- Nods in a robot's fork and houses the motor that turns the tool.
- Datum: the crossing of nod axis (y) and tool axis (z, toward the tool).
- Fork cheeks at y = ±49. At y = −47 a gear bolts on: 28 mm spigot, eight M5 and two 5 mm dowels on a 38 mm circle. At y = +47 a hollow trunnion: 28 mm spigot, four M4 on 38 mm.
- Front, at z = 42: a 93 mm plate that carries motor and reducer, with eight M5 on 82 mm. Its spigot of 88.5 × 2.2 mm seats at z = 40, so the rim stays 0.2 mm clear.
- Motor: 60 mm square flange from z = 33 to 40, body 63 mm across corners, back to z = −68. It goes in from the front. Its sockets reach y = +32 near z = 2, and are plugged in through the trunnion's side.
- Rear swing: 96 mm radius.
- Nod torque 140 N m peak; load 20 kg, 262 mm from the datum.
- Coolant mist. 2,000 a year.

The motor fills most of the room between the cheeks, so the body is a closed pot round it, open only at the front and through its two hubs.

It is A356, because its weight hangs at the end of the arm. At 2,000 a year a gravity die pays for itself and repeats thin walls well; a sand core forms the room, which is wider than its square mouth. The walls are about 7 mm at the tail and grow to 12 mm near the front; the mouth's corners leave about 4 mm.

The mouth is 64 mm square for the 60 mm motor flange, and the room behind it 66 to 68 mm round. A slot on the +y side lets the sockets slide in. Both hub bores open into the room, so the plugs reach the sockets through one of them.

The hubs are about 58 mm across at their faces and milled at ±47 mm, which leaves 2 mm to each cheek. The wall that takes the gear's M5 threads is about 14 mm thick or more. The rounded tail swings on about 92 mm, inside the 96 mm allowed.

CAD program (FreeCAD, mm):

```python
"""Wrist body."""

import math
import FreeCAD as App
import Part
from FreeCAD import Vector


def polar(radius, angle):
    return radius * math.cos(math.radians(angle)), radius * math.sin(math.radians(angle))


def bolt_circle(diameter, count, start=0):
    return [polar(diameter / 2, start + 360 * k / count) for k in range(count)]


def both_sides(spots):
    """Each spot, and its mirror image across the x axis."""
    return [*spots, *[(x, -y) for x, y in reversed(spots)]]


def shift(x, y, z):
    return App.Placement(Vector(x, y, z), App.Rotation())


NEAR = App.Placement(Vector(), App.Rotation(Vector(1, 0, 0), 90))
FAR = App.Placement(Vector(), App.Rotation(Vector(1, 0, 0), -90))
FLOOR = App.Placement()
DRAFT = 1.2
LEAD_IN = 0.5
THREAD_PITCH = {4: 0.7, 5: 0.8}
HUB_CIRCLE = 38
WHEEL_DOWEL, WHEEL_DOWELS = (5, 16), bolt_circle(HUB_CIRCLE, 2)  # with the screws' friction they carry J5's torque
WRIST_BODY, WRIST_SIDE, WRIST_TAIL, WRIST_FRONT, WRIST_ROOM = 93, 47, -85, 42, 68
WRIST_PILOT = 88.5
TRUNNION_PILOT = 28
WAVE_FACE = 56
WAVE_FLANGE = 10


def block(x0, x1, y0, y1, z0, z1, radius):
    """A box with rounded upright edges."""
    box = Part.makeBox(x1 - x0, y1 - y0, z1 - z0, Vector(x0, y0, z0))
    return box.makeFillet(radius, [e for e in box.Edges if e.BoundBox.ZLength > 1])


def spun(profile, at=FLOOR, spots=((0, 0),)):
    """Revolves a profile of (diameter, z) or (diameter, z, corner radius) about each spot."""
    points = [Vector(d / 2, 0, z) for d, z, *rest in profile]
    edges = []
    here = points[0]
    for k in range(1, len(points)):
        corner = points[k]
        radius = profile[k][2] if len(profile[k]) > 2 else 0
        if radius:
            back = (points[k - 1] - corner).normalize()
            ahead = (points[k + 1] - corner).normalize()
            half = back.getAngle(ahead) / 2
            reach = radius / math.tan(half)
            start, end = corner + back * reach, corner + ahead * reach
            middle = corner + (back + ahead).normalize() * (radius / math.sin(half) - radius)
            edges.append(Part.LineSegment(here, start).toShape())
            edges.append(Part.Arc(start, middle, end).toShape())
            here = end
        else:
            edges.append(Part.LineSegment(here, corner).toShape())
            here = corner
    edges.append(Part.LineSegment(here, points[0]).toShape())
    turned = Part.Face(Part.Wire(edges)).revolve(Vector(), Vector(0, 0, 1), 360)
    return [turned.transformed((at * shift(x, y, 0)).toMatrix()) for x, y in spots]


def seat(diameter, mouth, floor, at=FLOOR):
    """A fitting bore with a lead-in at its mouth."""
    way = 1 if floor > mouth else -1
    return spun([(0, mouth), (diameter + 2 * LEAD_IN, mouth), (diameter, mouth + way * LEAD_IN), (diameter, floor), (0, floor)], at)


def reamed(diameter, depth, at, spots):
    """Blind dowel holes, from z = 0 down, with the drill's run-out under them."""
    core = diameter - 0.2
    return spun([(0, 0), (diameter, 0), (diameter, -depth), (core, -depth), (core, -depth - 1), (0, -depth - 1 - 0.3 * core)], at, spots)


def thread_depths(d, length, grip, through):
    """Depth of the full thread, and of the tap drill's full diameter."""
    pitch = THREAD_PITCH[d]
    thread = through + 2 * pitch if through else length - grip + 1.5 * pitch
    return thread, thread + 2 * pitch


def tapped(at, spots, d, length, grip, through=0):
    """The tapped holes of a screw group; through is the thickness of the wall, where the thread runs right through it."""
    thread, deep = thread_depths(d, length, grip, through)
    core = d - THREAD_PITCH[d]
    return spun([(0, 0), (d, 0), (d, -thread), (core, -thread), (core, -deep), (0, -deep - 0.3 * core)], at, spots)


def wrist_body_skin():
    skin = spun([(0, WRIST_TAIL - 2), (80, WRIST_TAIL - 2, 12), (84, -36, 100), (WRIST_BODY, 22, 40), (WRIST_BODY, WRIST_FRONT + 4), (0, WRIST_FRONT + 4)])[0]
    # the tail is drafted to both sides of the parting y = 0
    tail = WRIST_TAIL - 1
    rise = WRIST_BODY * math.tan(math.radians(DRAFT))
    side = Part.makePolygon([Vector(-WRIST_BODY, y, z) for y, z in (
        (0, tail), (WRIST_BODY, tail + rise), (WRIST_BODY, WRIST_FRONT),
        (-WRIST_BODY, WRIST_FRONT), (-WRIST_BODY, tail + rise), (0, tail))])
    skin = skin.common(Part.Face(side).extrude(Vector(2 * WRIST_BODY, 0, 0)))
    height = WRIST_SIDE - 10
    top = 62 / 2 - height * math.tan(math.radians(3))
    hubs = [Part.makeCone(62 / 2, top, height, Vector(0, 10 * way, 0), Vector(0, way, 0)) for way in (-1, 1)]
    return skin.multiFuse(hubs).removeSplitter()


def wrist_body_core():
    core = spun([(0, WRIST_TAIL + 6), (WRIST_ROOM - 2, WRIST_TAIL + 6, 6), (WRIST_ROOM, 30), (0, 30)])[0]
    return core.multiFuse([
        block(-32, 32, -32, 32, WRIST_FRONT - 15, WRIST_FRONT + 90, 7),
        block(-12.5, 12.5, 0, 36, -14, WRIST_FRONT + 90, 3),
    ]).removeSplitter()


body = wrist_body_skin().cut(wrist_body_core())
body = body.cut(seat(WRIST_PILOT, WRIST_FRONT, WRIST_FRONT - 2))
for at in (NEAR, FAR):
    body = body.cut(seat(TRUNNION_PILOT, WRIST_SIDE, 28, at))

near_face = NEAR * shift(0, 0, WRIST_SIDE)
far_face = FAR * shift(0, 0, WRIST_SIDE)
body = body.cut(reamed(WHEEL_DOWEL[0], WHEEL_DOWEL[1] / 2, near_face, WHEEL_DOWELS))
# J6 reducer screws
body = body.cut(tapped(shift(0, 0, WRIST_FRONT - 2), bolt_circle(82, 8, 22.5), 5, 35, WAVE_FACE + WAVE_FLANGE - WRIST_FRONT + 2))
# J5 wheel screws
body = body.cut(tapped(near_face, both_sides([polar(HUB_CIRCLE / 2, 27 + 42 * k) for k in range(4)]), 5, 30, 20.5, through=20))
# Trunnion screws
body = body.cut(tapped(far_face, bolt_circle(HUB_CIRCLE, 4, 45), 4, 20, 12, through=18))

result = body.removeSplitter()
Part.show(result)
```
